- Two of these, top and bottom, form the hinge of a cabinet's side door, which turns 120 degrees.
- Datum: the outer face of the door's folded edge. Behind it sit 1.5 mm of sheet and an M8 weld nut, 6.5 mm high. Inside the door, its skin is 9.5 mm from the axis.
- The frame's rail is 3 mm away. It holds a plastic bush with a 6 mm bore, which reaches 6 mm into the rail and stands 1.3 mm out of it. Below, the door rests on a washer with a 6.4 mm bore.
- The door must go into its opening from the side, with only 3 mm free above and below.
- Load: 100 N on the open door's edge, 726 mm from the axis, works against stays at 99 mm: 730 N, half on each pivot. The door's 15 kg adds 40 N. Take 410 N sideways.
- 240 a year.

A fixed pin long enough to fill the bush would not let the door into its opening, as there are only 3 mm free. So the pivot is a screw with a pin on its end. The door is put in place, and the pivot is run through the weld nut from inside until the pin enters the bush.

The pin is 5.9 mm, thin enough to pass the M8 nut and with 0.1 mm of play in the bush. It stands 14 mm out of the door: 9 mm reach the bush's far end, so the chamfered tip lies beyond it. The thread ends inside the door's edge, so it never rubs on washer or bush.

The bush's middle is 5.4 mm from the door: 410 x 5.4 / 20 mm³ = 110 MPa, which cold-drawn free-cutting steel 11SMnPb30 bears, as it yields at about 400 MPa.

It is turned from 13 mm hexagon bar, which leaves a 5 mm high head for a spanner, and zinc plated. A relief under the head lets it seat flat on the nut. It is set with thread lock, so that the swinging door cannot work it loose.

The model, in CadQuery:

```python
"""Door pivot. Its origin is under the head, on the weld nut, 8 mm inside the outer face of the door's edge; z points into the door."""

import math

import cadquery as cq

M8_RELIEF_D, M8_RELIEF_L = 6.2, 2
SHEET = 1.5
PIVOT_D = 6
WELD_NUT_H = 6.5
PIVOT_FLATS = 13
PIVOT_THREAD = WELD_NUT_H + SHEET

pin, root = PIVOT_D / 2 - 0.05, M8_RELIEF_D / 2

head = cq.Workplane("XY").polygon(6, PIVOT_FLATS / math.cos(math.pi / 6)).extrude(5)
shank = (
    cq.Workplane("XZ")
    .polyline([(0, 0), (root, 0), (root, -M8_RELIEF_L), (4, -M8_RELIEF_L), (4, 1 - PIVOT_THREAD), (pin, -PIVOT_THREAD), (pin, -21), (2, -22), (0, -22)])
    .close()
    .revolve(360, (0, 0, 0), (0, 1, 0))
)
pivot = head.union(shank)

result = pivot
```
